The electronics of a robot sit in a room in its cast base, open to the floor. This piece closes the opening from below.

x runs forward and y sideways from the robot's upright axis, in mm:
- opening from x = -506 to -212, about 314 wide at the rear and 360 at the front, with 18 mm of flat casting round it; ahead of the front wall, from x = -194, the base's hollow centre is open to the floor too;
- M6 threads at (-203, ±75), (-210, ±182), (-350, ±171) and (-490, ±158);
- the casting's underside stands 8 mm above the floor, and nothing may touch the floor.

It carries no load, but wet polishing paste and dust must stay out (IP54), and washing water runs under the base. It comes off only for rare repairs. 600 a year.

There is no load, so height decides. Of the 8 mm under the casting, the heads of low button screws take 3.3. With 3 mm sheet, 1.7 mm remains above the floor.

The outline follows the casting's rim: 331 mm long, 392 mm wide at the front and narrower at the rear, with rounded corners. It covers the opening on all sides and stays inside the casting's outer edge, so no lip sticks out at the sides or rear. At the front it passes the 18 mm wall by 4 mm, under the hollow centre, where it meets nothing. Eight 6.6 mm holes match the threads with room for the casting's tolerance.

Laser cutting makes outline and holes in one go and needs no tool, which suits 600 a year. DC01 is cheap and flat, and paint protects it from the washing water. I seal the joint with a bead of liquid sealant instead of a gasket: it fills the uneven gap between screws, costs no height, and need not be opened often.

The model, in FreeCAD:

```python
"""Floor plate."""

import FreeCAD as App
import Part
from FreeCAD import Vector

SHEET = 3
# The corners of an anticlockwise polygon of (u, v, radius)
FLOOR_PLATE_OUTLINE = [(-521, -169, 37), (-190, -196, 8), (-190, 196, 8), (-521, 169, 37)]
FLOOR_PLATE_SPOTS = [(x, side * y) for x, y in ((-203, 75), (-210, 182), (-350, 171), (-490, 158)) for side in (1, -1)]

points = [Vector(u, v, 0) for u, v, r in FLOOR_PLATE_OUTLINE]
plate = Part.Face(Part.makePolygon(points + points[:1])).extrude(Vector(0, 0, SHEET))
for u, v, r in FLOOR_PLATE_OUTLINE:
    middle = Vector(u, v, SHEET / 2)
    corner = [e for e in plate.Edges if e.CenterOfMass.distanceToPoint(middle) < 0.001]
    plate = plate.makeFillet(r, corner)

holes = [Part.makeCylinder(3.3, SHEET + 2, Vector(x, y, -1)) for x, y in FLOOR_PLATE_SPOTS]
plate = plate.cut(Part.makeCompound(holes))

result = plate
Part.show(result)
```
